Each air cylinder uses two of these end-stop cushions, one behind the piston and one on the rod, so 10,000 are needed a year.

- Both seats are alike: a 5.94 mm stem with a neck 5.4 mm across and 0.6 mm long, right against a flat backing face at least 10 mm across.
- Measured from that face, the rear stem is 1 mm long. Its metal end must not touch the cylinder's floor.
- The cushion runs inside a 12 mm bore, and one of them meets a flat cover with a 6.6 mm hole mouth.
- It absorbs 0.03 J per blow with no more than about 300 N, then carries 79 N of air force.
- Air must still get under it when it rests on its stop.
- It is fitted by hand and must stay on without adhesive, in greased, filtered air.

TPU stands repeated blows and grease, and 10,000 a year justifies a mould. The ring is 9.6 mm across and 1.4 mm thick. With its stiffness estimated at 1,500 N/mm, 0.03 J squeezes it by 0.2 mm at 300 N. It stands 0.4 mm beyond the rear stem, so the metal stays clear; the stiffness is to be tested.

An inner lip, 0.6 mm thick with a 5.1 mm hole, stretches into the 5.4 mm neck and holds the ring without adhesive. Above the lip the hole opens to 6 mm to clear the stem.

Four radial grooves, 1.2 mm wide and 0.4 mm deep, let air under the seated face. About 31 mm² still touches the cover, which gives 12 MPa at 380 N. Lip, hole and grooves all draw along the axis, so a plain two-part mould makes it.

The model, in CadQuery:

```python
"""Bumper."""

import cadquery as cq


class Big:
    """The 12 mm bore."""

    # rod
    ROD = 6
    # bumpers
    BUMPER_D, BUMPER_T = 9.6, 1.4
    BUMPER_HOLE, BUMPER_LIP = 5.1, 0.6  # an inner lip, stretched into a neck of the rod or of the spigot
    VENTS, VENT_W, VENT_DEPTH = 4, 1.2, 0.4  # let the air under a seated bumper


S = Big
bumper = (
    cq.Workplane("XY")
    .circle(S.BUMPER_D / 2)
    .extrude(S.BUMPER_T)
    .faces(">Z")
    .workplane()
    .cboreHole(S.BUMPER_HOLE, S.ROD, S.BUMPER_T - S.BUMPER_LIP)
    .faces(">Z")
    .workplane(origin=(0, 0, S.BUMPER_T))
    .polarArray(S.BUMPER_D / 2, 180 / S.VENTS, 360, S.VENTS)
    .rect(S.BUMPER_D / 2, S.VENT_W)
    .cutBlind(-S.VENT_DEPTH)
)

result = bumper
```
